This is the fixed part of a drone's outer-rotor motor. It holds the stator and the bearings and stands on the motor mount. Heights are from the mount's top face.

1. The mount is 64 mm wide and has a 34 mm locating hole. Four M4 screws come up through it at x, y = ±16, and an 18 mm hole at x = 38 passes the phase leads.
2. Two 12 x 28 x 8 mm bearings have their outer ends at -2 and 35 mm.
3. The bonded stator has a 36 mm bore and stands from 13 to 35 mm. Its windings, 64 to 90 mm across, reach down to 9 mm.
4. The rotor's rim, 110 mm across, turns with its lower edge at 11.5 mm.
5. Loads are 250 N of lift on the lower bearing and 10 N m of torque.
6. Cooling air must pass through. The motor works in rain.

Quantity: 1,600 a year.

Stator and bearings must share one axis, which points to a turned part: 6061-T6, with the holes milled afterwards, then anodised.

A central post, 35.96 mm across, fits the stator, which rests on a 40 mm shoulder. At 10 N m the bond sees only 10,000 / (18 x 2,488 mm²) = 0.22 MPa.

Each end of the post has a 27.98 mm press seat, 8 mm deep. The bore between is 25 mm, and the step it leaves above the lower bearing takes the lift.

A 33.95 mm spigot centres the base in the mount. Round the post, a pad 8 mm thick gives the four M4 threads their length and stays below the windings. Beyond it the floor thins to 2.5 mm.

The floor has six 18 mm holes. One lies over the lead hole, and four reach past the mount's sides and let air through. A 2 mm rim rises to 10 mm, which leaves 1.5 mm under the turning rotor.

The part in CadQuery (millimetres):

```python
"""Motor base. The mount's top face, from which the brief's heights count, is at z = 25."""

import cadquery as cq

MOUNT_H = 50
MOTOR_SCREWS = [(x, y) for x in (-16, 16) for y in (-16, 16)]
PILOT_D = 34
MOTOR_D, DECK_Z, RIM_Z, PAD_Z, PAD_D, FLOOR_Z, BASE_WALL = 110, MOUNT_H / 2, 35, 33, 56, 27.5, 2
AIR_HOLES, AIR_D, AIR_R = 6, 18, 38  # the one at x = 38 passes the phase leads
STATOR_H = 22
STATOR_BORE = 36
STATOR_Z = 38
SHOULDER_D = 40
BEARING_W = 8
BEARING_SEAT = 27.98
BETWEEN_D = 25
BASE_FROM, BASE_TO = DECK_Z - 2, STATOR_Z + STATOR_H


def lathe(profile):
    """A round body from its section, given as (diameter, place along the axis)."""
    return (
        cq.Workplane("XZ")
        .polyline([(d / 2, at) for d, at in profile])
        .close()
        .revolve(360, (0, 0, 0), (0, 1, 0))
    )


BASE_TOP = [(STATOR_BORE - 1.04, BASE_TO), (STATOR_BORE - 0.04, BASE_TO - 0.5), (STATOR_BORE - 0.04, STATOR_Z), (SHOULDER_D, STATOR_Z), (SHOULDER_D, PAD_Z),
            (PAD_D, PAD_Z), (PAD_D, FLOOR_Z), (MOTOR_D - 2 * BASE_WALL, FLOOR_Z), (MOTOR_D - 2 * BASE_WALL, RIM_Z), (MOTOR_D, RIM_Z)]
BASE_UNDER = [(PILOT_D - 1.05, BASE_FROM), (PILOT_D - 0.05, BASE_FROM + 0.5), (PILOT_D - 0.05, DECK_Z), (MOTOR_D - 2, DECK_Z), (MOTOR_D, DECK_Z + 1)]
BASE_BORE = [(BEARING_SEAT + 1, BASE_TO), (BEARING_SEAT, BASE_TO - 0.5), (BEARING_SEAT, BASE_TO - BEARING_W), (BETWEEN_D, BASE_TO - BEARING_W),
             (BETWEEN_D, BASE_FROM + BEARING_W), (BEARING_SEAT, BASE_FROM + BEARING_W), (BEARING_SEAT, BASE_FROM + 0.5), (BEARING_SEAT + 1, BASE_FROM)]

result = (
    lathe(BASE_TOP + BASE_UNDER[::-1] + BASE_BORE[::-1])
    .copyWorkplane(cq.Workplane("XY", origin=(0, 0, BASE_TO)))
    .pushPoints(MOTOR_SCREWS)
    .hole(4)
    .polarArray(AIR_R, 0, 360, AIR_HOLES)
    .hole(AIR_D)
)
```
